A light aluminium rod, 10 mm across, belongs to a breaker's interlock. Its free end needs a support, which is what I'd like from you.

Origin on the rod's axis, x toward the rear, y up. The support goes on the inner face of a 15 mm stainless plate, which has a 12 mm hole round the rod. At rest the rod's tip lies 13 mm beyond that face, in the hole. In use it is drawn back 16 mm, so the tip comes 3 mm out of the plate and must still be held in line. The far end sinks 1.5 mm on the way, so the rod tilts slightly; it must never jam, since a small solenoid moves it.

Beside the support a steel sector turns. At the end of its swing its flank passes through (16.6, 0) and (11.8, 7). Load: the rod's weight. Inside a closed box; 1,500 a year.

The rod only has to be carried, so an open cradle does, and it can't jam a rod that tilts as a closed bore could. It is cut by laser from 10 mm stainless 304, the same kind of steel as the plate, and welded on.

The thickness comes from the stroke. Drawn back, the tip stands 3 mm out of the plate, so 7 mm of the rod still lies in the cradle.

The notch is 10.6 mm wide, open at the top and round at the bottom. That leaves 0.3 mm on each side of the rod, and the floor is drawn 0.02 mm below it. Laser and weld can shift the floor by a few tenths, which the 1 mm round the rod in the plate's hole allows.

The outline is 24 mm wide, from 12 mm below the rod's axis to 7 above. A square upper corner at (12, 7) would just touch the sector's flank. The four outer corners have a radius of 3 mm, which clears it by about 1 mm. That leaves no room for a weld bead on this side: a 3 mm bead would reach x = 15, and at y = 4 the sector comes to 13.9. So the cradle is welded along its front flank only, at x = -12, which is ample for the rod's weight.

The model, in OpenSCAD:

```openscad
// Gate guide. A cradle in which the rod's end lies, in line with the plate's hole; origin on the rod's axis.

$fn = 96;

GATE_ROD_D = 10;
GATE_GUIDE = [24, 10.6, 10];
SLIP = 0.02;
eps = 0.01;

wide = GATE_GUIDE[0];
notch = GATE_GUIDE[1];
thick = GATE_GUIDE[2];

module outline() {
    offset(r = 3) offset(delta = -3)
        translate([-wide / 2, -12]) square([wide, 19]);
}

module slot() {
    hull()
        for (y = [notch, (notch - GATE_ROD_D) / 2 - SLIP])
            translate([0, y]) circle(d = notch);
}

difference() {
    linear_extrude(thick) outline();
    translate([0, 0, -eps]) linear_extrude(thick + 2 * eps) slot();
}
```
